The hip gearbox of a load-carrying exoskeleton needs a cover over three bearing bosses on its flat outer face, to keep off knocks, rain and dirt; 100 are needed a year. Measured along the centreline from the hip axis, the bosses stand at 92.25, 131.25 and 170.25 mm, each 19 mm across and 4 mm high, and a round cap of 40 mm that must stay visible stands at 60 mm. The face is 60 mm wide with a round end about the cap, a neighbouring plate with a round end of 30 mm radius is centred at 206 mm and hollowed underneath to clear the last boss, and M3 threads lie at 110 and 168 mm, 23.5 mm to each side of the centreline.

The panel carries no working load, so its neighbours set its outline. I keep it 1.5 mm inside the edge of the face, leave 0.5 mm to the round plate, and open a 40.5 mm hole for the cap.

It is 5.5 mm thick. A pocket 4.2 mm deep clears the 4 mm bosses and leaves a 1.3 mm skin over them. The pocket is 37 mm wide, which saves mass but leaves full thickness at the screws. The first and the last boss reach beyond the pocket. A round bay clears the first and leaves a wall of 2.2 mm to the cap's hole, because a channel that ran through would let in rain and fine dirt by the 0.25 mm gap round the cap. The last boss runs on under the round plate, so a narrower channel has to open there into the 0.5 mm gap. I therefore have the panel's rim and the wall round the cap's hole bedded in neutral-cure silicone, which doesn't attack the metal, and the gap at the round plate filled with it over its whole length once both are screwed down. Whoever takes off the panel or that plate must cut the silicone and renew it.

A flat sheet would have to stand on spacers and would leave its sides open to dirt. Milling 6061 from both faces gives rim, pocket and countersinks without tooling. The M3 heads lie flush, so that clothing doesn't catch. Tumbling takes off the sharp edges, and anodising protects the panel outdoors.

The model, in CadQuery:

```python
"""Hip panel. X runs along the centreline from the hip axis; the gearbox's outer face lies at Z = -22, and the panel's outer side looks toward -Z."""

import cadquery as cq

PIVOT = 206
HIP_CASE_R = 30
CASE_T = 22
FINE = 1
COARSE = 1.5
SMALL_Z, WHEEL_Z, PINION_Z, OUTPUT_Z, IDLER_Z = 28, 50, 17, 54, {"hip": 26, "knee": 39}
STAGE = FINE * (SMALL_Z + WHEEL_Z) / 2
IDLER_X = {joint: COARSE * (OUTPUT_Z + z) / 2 for joint, z in IDLER_Z.items()}
PINION_X = {joint: IDLER_X[joint] + COARSE * (z + PINION_Z) / 2 for joint, z in IDLER_Z.items()}
LAY_X = {joint: x + STAGE for joint, x in PINION_X.items()}
BOSS_D, BOSS_H = 19, 4
PANEL_T, PANEL_SCREWS = 5.5, [(x, y) for x in (110, 168) for y in (-23.5, 23.5)]
CAPS = {"small": (30, 4), "middle": (34, 6), "large": (40, 6)}
CLEAR = {2: 2.4, 2.5: 2.9, 3: 3.4, 4: 4.5, 5: 5.5, 6: 6.6, 10: 11}

width = 2 * (HIP_CASE_R - 1.5)
part = (
    cq.Workplane("XY", origin=(0, 0, -CASE_T))
    .moveTo((IDLER_X["hip"] + PIVOT) / 2, 0)
    .slot2D(PIVOT - IDLER_X["hip"] + width, width)
    .extrude(-PANEL_T)
    .moveTo(PIVOT, 0)
    .circle(HIP_CASE_R + 0.5)
    .cutBlind(-PANEL_T)
    .edges("|Z")
    .edges(">X")
    .fillet(3)
    .moveTo(IDLER_X["hip"], 0)
    .circle((CAPS["large"][0] + 0.5) / 2)
    .cutBlind(-PANEL_T)
)

# it covers the bosses of three bearings
pocket = (
    cq.Sketch()
    .push([(LAY_X["hip"] - 2, 0)])
    .rect(90, 37)
    .reset()
    .vertices()
    .fillet(6.5)
    .reset()
    .push([(PINION_X["hip"], 0)])
    .circle(BOSS_D / 2 + 0.3)  # leaves a wall toward the cap
    .reset()
    .push([((LAY_X["hip"] + PIVOT) / 2, 0)])
    .rect(PIVOT - LAY_X["hip"], BOSS_D + 0.6)  # the last boss runs on under the round plate, and silicone fills the gap there
    .reset()
    .clean()
)
part = part.cut(
    cq.Workplane("XY", origin=(0, 0, -CASE_T)).placeSketch(pocket).extrude(-BOSS_H - 0.2)
)

# Holes for ISO 10642 heads.
outer_side = cq.Workplane(cq.Plane((0, 0, -CASE_T - PANEL_T), (1, 0, 0), (0, 0, -1)))
result = (
    part.copyWorkplane(outer_side)
    .pushPoints(PANEL_SCREWS)
    .cskHole(CLEAR[3], 2.24 * 3, 90)
)
```
